Each of a robot's two sweeping brushes hangs on an upright spindle, and a belt turns it from above. We need the pulley for the spindle's top, 400,000 a year for 200,000 robots.

Take z = 0 at the belt. The spindle is 3 mm steel up to a shoulder at z −8.2, then 2 mm and knurled to z 2.2. It stands in an ABS tower whose top is at −2.4. The tower's bore is 6.4 mm there and narrows downward by 0.6° a side; it is greased. The spindle has a lower bearing but none at the top, so your part must provide it.

A round 1.5 mm belt comes from a pulley of 10 mm pitch diameter at 191 rpm. The brush should turn at about 100 rpm and takes 5 mN m. Stay within a 14 mm radius and below z 5.

The speeds settle the size: 10 x 191/100 gives a 19 mm pitch diameter. At 5 mN m the belt's two sides differ by 5/9.5 = 0.5 N, so the load is small and the bearing decides the material. Acetal runs well in greased ABS, and it moulds in one piece with the pulley.

The hub is 6.2 mm across and goes 6 mm down, of which 5.8 mm lie in the tower. It tapers at the bore's own 0.6°, so the play stays at about 0.2 mm. The pulley's underside is 0.2 mm above the tower.

The 1.97 mm bore is pressed on the knurl for about 10 mm and stops on the shoulder.

The rim is 4.4 mm wide, with a groove made by two slides. Inside it I leave a 1.4 mm web and four 1.1 mm ribs, instead of a solid disc that would sink and pull the groove out of round.

CAD program (build123d, mm):

```python
"""Brush pulley. z = 0 at its belt; its hub is the spindle's upper bearing in the tower"""

from math import copysign, radians, tan
from build123d import *

THIN_WALL = 1.4
RIB = 1.1
DRAFT, RIB_DRAFT, LEAD_IN = 1.0, 0.6, 0.3
PRESS_BORE = 1.97
BELT_D = 1.5
LARGE_PULLEY = 19.0
PULLEY_W = 4.4
PULLEY_HUB_L = 6.0


def lean(height, draft=DRAFT):
    """How far a drafted wall moves in over that height."""
    return height * tan(radians(draft))


class Pad(BasePartObject):
    """A plan extruded from z0 to z1, up or down, narrowing by its draft."""

    def __init__(self, plan, z0, z1, draft=0.0, mode=Mode.ADD):
        face, rise = plan.face(), Vector(0, 0, abs(z1 - z0))
        pad = Solid.extrude_taper(face, rise, draft) if draft else Solid.extrude(face, rise)
        super().__init__((pad if z1 > z0 else pad.mirror(Plane.XY)).translate((0, 0, z0)), mode=mode)


class Turned(BasePartObject):
    """A section of (radius, z) corners revolved about z."""

    def __init__(self, *corners, mode=Mode.ADD):
        super().__init__(Solid.revolve(Face(Wire.make_polygon([(r, 0, z) for r, z in corners])), 360, Axis.Z), mode=mode)


class Bore(Turned):
    """A hole from its mouth at z0, which has a lead-in, to z1."""

    def __init__(self, d, z0, z1, draft=0.0, lead=LEAD_IN):
        r, throat = d / 2, z0 + copysign(lead, z1 - z0)
        super().__init__((0, z0), (r + lead, z0), (r - lean(lead, draft), throat), (r - lean(abs(z1 - z0), draft), z1), (0, z1), mode=Mode.SUBTRACT)


class Spigot(Turned):
    """A round post, d across at z0, with a lead-in at its tip z1."""

    def __init__(self, d, z0, z1, draft=0.0, lead=LEAD_IN, mode=Mode.ADD):
        r = d / 2 - lean(abs(z1 - z0) - lead, draft)
        super().__init__((0, z0), (d / 2, z0), (r, z1 - copysign(lead, z1 - z0)), (r - lead, z1), (0, z1), mode=mode)


def oblong(length, width, corner=0.0, at=(0, 0)):
    """A rectangle, its length along x; a corner of half its smaller side makes it a slot."""
    with BuildSketch() as plan:
        with Locations(at):
            if corner >= min(length, width) / 2:
                SlotOverall(max(length, width), min(length, width), rotation=90 * (width > length))
            elif corner:
                RectangleRounded(length, width, corner)
            else:
                Rectangle(length, width)
    return plan.sketch


def belt_groove(pitch_d):
    """(radius, z) up the rim of a pulley whose belt runs at z = 0."""
    root, rim, half = (pitch_d - BELT_D) / 2, pitch_d / 2 + 0.6, PULLEY_W / 2
    return [(rim, -half), (rim, -1.2), (root, -0.55), (root, 0.55), (rim, 1.2), (rim, half)]


half, inside = PULLEY_W / 2, LARGE_PULLEY / 2 - 2.2
with BuildPart() as pulley:
    Turned((0, -half), *belt_groove(LARGE_PULLEY), (0, half))
    Turned((2.8, half), (inside, half), (inside - 0.2, THIN_WALL - half), (3, THIN_WALL - half), mode=Mode.SUBTRACT)
    with PolarLocations(5.1, 4):
        Pad(oblong(5.2, RIB), THIN_WALL - half, half - 0.4)
    Spigot(6.2, -half, -half - PULLEY_HUB_L, RIB_DRAFT)
    Bore(PRESS_BORE, -half - PULLEY_HUB_L, half)

result = pulley.part
```
